The cable of a furnace's fan motor, 8 mm thick, crosses under the front edge of the casing, and this part protects it there, 15 a year. Measured from the centre, two clips for 25 mm conduit hold it at 350 mm to the left and 270 to the right, with its axis 20 mm below the floor sheet; the legs' inner faces stand at ±570. A 12 mm water pipe crosses beneath the conduit at 150 mm to the right, its axis 21 mm below the conduit's. At each end a push-on coupling with a 25 mm socket, 20 mm deep, leads on to flexible conduit, which needs room to bend before the left leg and again from about 400 mm on the right; the sheet above gets warm, to some 50 °C.

Flexible conduit all the way would sag between clips 620 mm apart and catch on whatever is pushed under the furnace. A rigid tube spans that distance by itself: in PVC, with its cable some 0.25 kg/m, it sags about 0.2 mm, or 0.6 mm if warmth and years leave it a third of its stiffness. The water pipe lies 2.5 mm below it, so two clips are enough.

Clips and couplings are made for 25 mm electrical conduit, and that is sold in PVC, which insulates and doesn't rust. It would soften against a hot wall, but here its top hangs 7.5 mm below a sheet of some 50 °C, with air between. With a 1.5 mm wall the bore is 22 mm, so the 8 mm cable pulls through easily.

I saw it to 780 mm, from 448 left to 332 right of the centre. That leaves 98 and 62 mm beyond the clips' middles, enough for the 20 mm sockets, and 122 mm to the left leg for the coupling and the flexible conduit's bend. The ends are cut square and need no thread.

CAD program (CadQuery, mm):

```python
"""Floor conduit, drawn upright: z = 0 is its left end, 448 mm left of the furnace's centre, and z runs to the right."""

import cadquery as cq

CONDUIT_D = 25
CONDUIT_WALL = 1.5
FLOOR_CONDUIT_L = 780

outer = CONDUIT_D
inner = CONDUIT_D - 2 * CONDUIT_WALL
length = FLOOR_CONDUIT_L

result = cq.Workplane("XY").circle(outer / 2).circle(inner / 2).extrude(length)
```
